- The body of a small two-stage oil pump: it holds shaft, plungers and valves, and carries motor and tank.
- Datum: the shaft's axis at the block's underside; x right, y rear, z up.
- Motor below, with a 1 mm drip tray between: 40 mm spigot, four M5 on a 90 mm circle.
- Shaft: a bearing of 28 x 8 mm from z = 18; above it a 35 mm ring runs 2.25 mm off centre.
- Two opposed plunger units along x at z = 33.5, each in an M16 x 1.5 cavity.
- Gear stage: on top at z = 64, four M5 at x = -22 and 32, y = ±14. Its 41.96 mm spigot holds the shaft's upper bearing and reaches down into the block to z = 41.
- Tank: 100 mm neck over an O-ring 95 x 3, from z = 50 up.
- Mounting plate at y = 55, with M8 screws. Through it pass the relief cartridge (x = 49), a hand release screw (x = 24) and a drain (x = -25).
- On the left: solenoid cartridge and G1/4 outlet.
- Pressure 650 bar. 600 a year.

Everything in the pump that bears full pressure goes into one solid block, so the pump has no pipes to leak. It is worked from C45 flat bar to 130 x 110 x 50 mm, with a round neck up to z = 64 for the tank's O-ring.

I put the pressure galleries at the plungers' height, z = 33.5. They then meet at right angles, and straight gun drilling from the sides reaches every valve in the block; taper plugs shut the open ends. Two galleries run at x = ±49, and one across at y = -30 leads to the outlet.

One of the thinnest walls is 5 mm, between the 8 mm cross gallery and the 42 mm room in which the eccentric ring turns. As a tube of that wall it has 65 x 97/65 = 97 MPa, modest for C45.

Neck, spigot, seal and bearing seats are turned about the shaft's axis, and so is the 42 mm room, which centres the upper bearing; the valve cavities are milled. A weep hole above the motor leads out what passes the shaft seal. The block is blackened.

The model, in FreeCAD:

```python
"""Pump block."""

import math

import FreeCAD as App
import Part
from FreeCAD import Vector

G14 = 13.16
PORT_DRILLED = 17
OIL_WAY = 7
PUMP_HALF, PUMP_HALF_Y, PUMP_H, DECK_Z, NECK_D = 65, 55, 50, 64, 100
PUMP_BOLTS = [(-48, 9), (-48, 42), (0, 42), (48, 9)]
MOTOR_CIRCLE = 90
MOTOR_SPIGOT = 40
LIP_Z = 9
LIP_D = 22
LIP_W = 6
LOW_BEARING_Z = 18
CRANK_ROOM = 42
SPIGOT_DEPTH = 2.5
WEEP_Z = 4
WEEP_D = 5
BEARING_SEAT = 28.02
BEARING_W = 8
BEARING_SHOULDER = 24
CRANK_Z = LOW_BEARING_Z + BEARING_W
GALLERY_Z, GALLERY_X, GALLERY_Y, PLUG_THREAD, PLUG_TAPPED = 33.5, 49, -30, 8, 12
GALLERY_D, GALLERY_STEP, GALLERY_END_D = 8, 80, 6
CAVITY_THREAD = 16
CAVITY_TAPPED = 13
CAVITY_D = 14.5
PLUNGER_ROOM = 9.5
RELEASE_Y = 30
RELEASE_ROOM = 22
RELEASE_NOSE = 13
RELEASE_DEPTH = 32
SLEEVE_SEAT = 40
SLEEVE_END = 45
PLUG_X = SLEEVE_END + 0.5
GEAR_MODULE = 0.7
GEAR_TEETH = 24
IDLER_X = round(GEAR_MODULE * GEAR_TEETH, 1)
PUMP_SCREWS = [(x, y) for x in (-22, 32) for y in (-14, 14)]
CHECK_AT = (IDLER_X / 2, GALLERY_Y)
RETURN_AT = (-25, RELEASE_Y)
CHECK_FLOOR = 40
CHECK_SEAT_H = 11
CHECK_ROOM = 7.5
VALVE_THREAD = 10
BYPASS_THROAT = 4
SPILL_Y, SPILL_D, BRANCH_Y, BRANCH_D = 36, 5, 17, 4
BLEED_X = 24
BLEED_THROAT = 3
BLEED_SEAT = 26
BLEED_TAPPED = 18
BLEED_D = 12
BLEED_GLAND = 10
BLEED_LEAD = 1
SIDES = (-1, 1)
LEFT, RIGHT = Vector(-1, 0, 0), Vector(1, 0, 0)
FRONT, REAR = Vector(0, -1, 0), Vector(0, 1, 0)
DOWN, UP = Vector(0, 0, -1), Vector(0, 0, 1)
ORIGIN = Vector(0, 0, 0)


def groove(root, outside, z, width):
    at = Vector(0, 0, z)
    return Part.makeCylinder(outside / 2, width, at).cut(Part.makeCylinder(root / 2, width, at))


def bore(d, depth, at=ORIGIN, way=UP):
    return Part.makeCylinder(d / 2, depth, at, way)


def blind_hole(d, depth, at, way):
    """Ends in the drill's point."""
    point = Part.makeCone(d / 2, 0, 0.3 * d, at + way * depth, way)
    return bore(d, depth, at, way).fuse(point)


def countersink(d, size, at, way):
    """A 45 degree chamfer at the mouth of a bore."""
    return Part.makeCone(d / 2 + size, d / 2, size, at, way)


SIDE_WAYS, SIDE_PLUG_DEPTH = [(SPILL_Y, SPILL_D, RETURN_AT[0]), (BRANCH_Y, BRANCH_D, BLEED_X - 2)], 8.5


def on_rear(x):
    return Vector(x, PUMP_HALF_Y, GALLERY_Z)


body = Part.makeBox(2 * PUMP_HALF, 2 * PUMP_HALF_Y, PUMP_H, Vector(-PUMP_HALF, -PUMP_HALF_Y, 0))
neck = Part.makeCylinder(NECK_D / 2 - 0.1, DECK_Z - 2 - PUMP_H, Vector(0, 0, PUMP_H))
neck_top = Part.makeCone(NECK_D / 2 - 0.1, NECK_D / 2 - 1, 2, Vector(0, 0, DECK_Z - 2))
body = body.fuse(neck).fuse(neck_top).removeSplitter()

cuts = [groove(NECK_D - 4.6, NECK_D, PUMP_H + 5, 4)]  # O-ring 95 x 3

# Motor spigot, lip seal, bearing and crank room
cuts.append(bore(MOTOR_SPIGOT, SPIGOT_DEPTH))
cuts.append(bore(LIP_D, LIP_Z + LIP_W))
cuts.append(bore(WEEP_D, PUMP_HALF, Vector(0, 0, WEEP_Z), RIGHT))  # what passes the seal runs out to the drip tray
cuts.append(bore(LIP_D - 2, LOW_BEARING_Z))
for d, floor in ((BEARING_SHOULDER, LOW_BEARING_Z - 1), (BEARING_SEAT, LOW_BEARING_Z), (CRANK_ROOM, CRANK_Z)):
    cuts.append(bore(d, DECK_Z, Vector(0, 0, floor)))
for d, z, way in ((MOTOR_SPIGOT, 0, UP), (LIP_D, SPIGOT_DEPTH, UP), (BEARING_SEAT, CRANK_Z, DOWN), (CRANK_ROOM, DECK_Z, DOWN)):
    cuts.append(countersink(d, 0.6, Vector(0, 0, z), way))

# Plunger cavities, and the cross drillings that join them to the gallery
for side in SIDES:
    mouth, way = Vector(side * PUMP_HALF, 0, GALLERY_Z), Vector(-side, 0, 0)
    cuts.append(blind_hole(CAVITY_D, PUMP_HALF - PLUG_X, mouth, way))
    for d, depth in ((CAVITY_THREAD, CAVITY_TAPPED), (RELEASE_NOSE, PUMP_HALF - SLEEVE_SEAT), (PLUNGER_ROOM, PUMP_HALF)):
        cuts.append(bore(d, depth, mouth, way))
    for d, depth in ((PLUG_THREAD, PLUG_TAPPED), (OIL_WAY, PUMP_HALF_Y + RELEASE_Y)):
        cuts.append(bore(d, depth, Vector(side * GALLERY_X, -PUMP_HALF_Y, GALLERY_Z), REAR))
outlet = Vector(-PUMP_HALF, GALLERY_Y, GALLERY_Z)
cuts.append(bore(G14, PORT_DRILLED, outlet, RIGHT))  # G1/4 port
cuts.append(blind_hole(GALLERY_D, GALLERY_STEP, outlet, RIGHT))
cuts.append(bore(GALLERY_END_D, PUMP_HALF + GALLERY_X, outlet, RIGHT))

# Release and relief valves, and their ways to the tank
release = Vector(-PUMP_HALF, RELEASE_Y, GALLERY_Z)
for mouth, way in ((release, RIGHT), (on_rear(GALLERY_X), FRONT)):
    cuts.append(blind_hole(CAVITY_D, RELEASE_ROOM, mouth, way))  # its cone leads the O-ring in
    cuts.append(bore(CAVITY_THREAD, CAVITY_TAPPED, mouth, way))
    cuts.append(bore(RELEASE_NOSE, RELEASE_DEPTH, mouth, way))
cuts.append(bore(OIL_WAY + 1, PUMP_HALF + RETURN_AT[0], release, RIGHT))
cuts.append(blind_hole(OIL_WAY + 2, DECK_Z - GALLERY_Z + 4.5, Vector(*RETURN_AT, DECK_Z), DOWN))
for y, d, end in SIDE_WAYS:
    cuts.append(bore(PLUG_THREAD, SIDE_PLUG_DEPTH, Vector(PUMP_HALF, y, GALLERY_Z), LEFT))
    cuts.append(bore(d, PUMP_HALF - end, Vector(PUMP_HALF, y, GALLERY_Z), LEFT))

# Hand release, and the tank's drain
for d, depth in ((BLEED_D, BLEED_GLAND), (PLUG_THREAD, BLEED_TAPPED), (OIL_WAY, BLEED_SEAT), (BLEED_THROAT, PUMP_HALF_Y - BRANCH_Y)):
    cuts.append(bore(d, depth, on_rear(BLEED_X), FRONT))
cuts.append(countersink(BLEED_D, BLEED_LEAD, on_rear(BLEED_X), FRONT))  # leads the O-ring in
for d, depth in ((VALVE_THREAD, PLUG_TAPPED), (OIL_WAY, PUMP_HALF_Y - RETURN_AT[1])):
    cuts.append(bore(d, depth, on_rear(RETURN_AT[0]), FRONT))

# Check valve of the gear stage
check = Vector(*CHECK_AT, DECK_Z)
cuts.append(bore(VALVE_THREAD, CHECK_SEAT_H, check, DOWN))
cuts.append(bore(BYPASS_THROAT, DECK_Z - GALLERY_Z, check, DOWN))
cuts.append(bore(CHECK_ROOM, DECK_Z - CHECK_FLOOR, check, DOWN))
for x, y in PUMP_SCREWS:
    cuts.append(bore(5, 14, Vector(x, y, DECK_Z), DOWN))
for angle in (45, 135, 225, 315):
    a = math.radians(angle)
    cuts.append(bore(5, 12, Vector(math.cos(a), math.sin(a), 0) * (MOTOR_CIRCLE / 2)))
for x, z in PUMP_BOLTS:
    cuts.append(bore(8, 14, Vector(x, PUMP_HALF_Y, z), FRONT))

for tool in cuts:
    body = body.cut(tool)

result = body.removeSplitter()
Part.show(result)
```
